- Holds a ball bearing in the middle of a model helicopter's tail boom, where it steadies a long, thin drive tube turning at 8,000 rpm.
- Bearing: 16 mm outside, 5 mm wide.
- Boom: aluminium tube, 23 mm bore, no shoulder or screw where the holders sit.
- The drive tube is 8 mm and passes through on the same axis. One holder sits 230 mm from each of its ends.
- The holder goes in with the bearing and tube, pushed along the boom from one end, and must then stay put.
- Vibration, traces of oil and gasoline.
- Yearly need: 300.

Nothing inside the boom can locate a rigid housing, so the holder has to grip by itself. A plain rubber ring does that, and also damps the tube's shake. NBR stands the oil and gasoline.

The ring is moulded 15.5 mm inside and 23.5 outside. Its wall is 4.0 mm, and the gap between bearing and boom is (23 − 16) / 2 = 3.5, so the rubber is squeezed by 0.5 mm, or an eighth. That squeeze holds both the bearing and the boom without glue or screws.

It is 9 mm long for a 5 mm bearing. The 2 mm left at each end gives more grip on the boom and closes in slightly over the bearing's edges.

The softness has a price: the support is less stiff than metal, which lowers the tube's whirling speed. That has to be tested at full speed.

The part in build123d (millimetres):

```python
"""Bearing holder."""

import math
from build123d import *

BEARINGS = {
    "6901": (12, 24, 6), "6800": (10, 19, 5), "688": (8, 16, 5), "6706": (30, 37, 4), "MR105": (5, 10, 3),
    "MF63": (3, 6, 2.5, 7.2, 0.6), "MF84": (4, 8, 3, 9.2, 0.6), "MF106": (6, 10, 3, 11.2, 0.6), "F688": (8, 16, 5, 18, 1.1), "F6701": (12, 18, 4, 19.5, 0.8),
}
BOOM_D = 25
BOOM_WALL = 1
Z = Vector(0, 0, 1)


def closed(runs):
    """A face from corners given as (point), (start, end) or (start, middle, end), joined by lines."""
    edges = []
    for run, following in zip(runs, runs[1:] + runs[:1]):
        if len(run) > 1:
            edges.append(Edge.make_three_point_arc(*run) if len(run) == 3 else Edge.make_line(*run))
        if (following[0] - run[-1]).length > 1e-6:
            edges.append(Edge.make_line(run[-1], following[0]))
    face = Face(Wire(edges))
    return face if face.normal_at().Z > 0 else -face


def outline(corners):
    """A polygon of corners (x, y), (x, y, fillet) or (x, y, -chamfer)."""
    points, runs = [Vector(c[0], c[1]) for c in corners], []
    for k, corner in enumerate(corners):
        size, here = corner[2] if len(corner) > 2 else 0, points[k]
        back, on = (points[k - 1] - here).normalized(), (points[(k + 1) % len(points)] - here).normalized()
        half = math.acos(max(-1, min(1, back.dot(on)))) / 2
        if size > 0:
            leg = size / math.tan(half)
            runs.append((here + back * leg, here + (back + on).normalized() * (size / math.sin(half) - size), here + on * leg))
        else:
            runs.append((here - back * size, here - on * size) if size else (here,))
    return closed(runs)


def turned(corners, at=(0, 0, 0), along=Z, mode=Mode.ADD):
    """Revolves corners (radius, height) about an axis."""
    revolve(Plane(at, z_dir=along).location * (Plane.XZ * outline(corners)), Axis(at, along), mode=mode)


HOLDER_L = 9
bore = BEARINGS["688"][1] - 0.5
outside = BOOM_D - 2 * BOOM_WALL + 0.5
length = HOLDER_L
edge = 0

with BuildPart() as part:
    turned([(bore / 2, 0), (outside / 2, 0, -edge), (outside / 2, length, -edge), (bore / 2, length)])

result = part.part
```
